Dust and splashes must not get past the door of a stainless control box. The door covers an opening 330 mm wide and 335 high, with 2 mm corner radii, in a flat front of 1.2 mm sheet. When shut, its inner face stands 11.8 mm from that front and carries a foam gasket 5 mm thick and 12 mm wide, centred 0.6 mm outside the opening's edge. Two identical pieces are to form an upstand all round the opening that presses into the foam. 400 pieces a year are needed.

An edge sinks into foam with little force, so the upstand is plain 1.2 mm strip standing on edge. In stainless 304 it welds to the front without any coating.

Its height settles the seal. The foam's face lies 11.8 - 5 = 6.8 mm from the front, so an 8 mm strip presses it in by 1.2 mm, about a quarter of its thickness. It also keeps water that runs down the front out of the opening.

Each piece is a U with two bends: a 335 mm side and two arms of 165 mm. A closed ring would wrap itself round the bending tool, while a U comes off freely. The pair meets in the middle of the top and bottom edges, on straight runs that are easy to weld and grind. The inside radius of 2 mm follows the opening's corners, and the strip's middle then runs along the middle of the gasket.

CAD program (build123d, mm):

```python
"""Door collar. Half of the upstand round the opening, whose edge presses into the door's gasket."""

from itertools import pairwise
from math import atan2, degrees, tan
from build123d import *

SHEET_T = 1.2
WELD_GAP = 0.05
COLLAR_H = 8
COLLAR_R = 2
BOX_OPENING = (330, 335)


def left_of(way):
    return Vector(-way.Y, way.X).normalized()


def folded(path, t, spans, view, radius=None):
    """Sheet that lies to the left of a path in the view, bent at each corner. spans: its half width, or for each leg the (from, to) across it at both ends."""
    radius = radius or t
    points = [Vector(*p) for p in path]
    ways = [(b - a).normalized() for a, b in pairwise(points)]
    spans = spans if isinstance(spans, list) else [((-spans, spans),) * 2] * len(ways)
    turns = [0, *(atan2(u.cross(v).Z, u.dot(v)) for u, v in pairwise(ways)), 0]
    radii = [radius + t if turn > 0 else -radius for turn in turns]
    setbacks = [r * tan(turn / 2) for r, turn in zip(radii, turns)]

    def edge(leg, run):
        share = run / (points[leg + 1] - points[leg]).length
        return [points[leg] + ways[leg] * run + Vector(0, 0, a + (b - a) * share) for a, b in zip(*spans[leg])]

    with BuildPart() as sheet:
        for k, way in enumerate(ways):
            start, end = edge(k, setbacks[k]), edge(k, (points[k + 1] - points[k]).length - setbacks[k + 1])
            extrude(Face(Wire.make_polygon(start + end[::-1])), t, dir=left_of(way))
            if turns[k + 1]:
                onward = edge(k + 1, setbacks[k + 1])
                low, high = (Vector(end[0].X, end[0].Y, z) for z in (max(end[0].Z, onward[0].Z), min(end[1].Z, onward[1].Z)))
                section = Face(Wire.make_polygon([low, high, high + left_of(way) * t, low + left_of(way) * t]))
                add(Solid.revolve(section, abs(degrees(turns[k + 1])), Axis(low + left_of(way) * radii[k + 1], (0, 0, turns[k + 1]))))
    return sheet.part.transform_shape(view.reverse_transform)


x, y = (size / 2 for size in BOX_OPENING)
with BuildPart() as collar:
    add(folded([(WELD_GAP, y), (x, y), (x, -y), (WELD_GAP, -y)], SHEET_T, COLLAR_H / 2, Plane.XY, radius=COLLAR_R))

result = collar.part
```
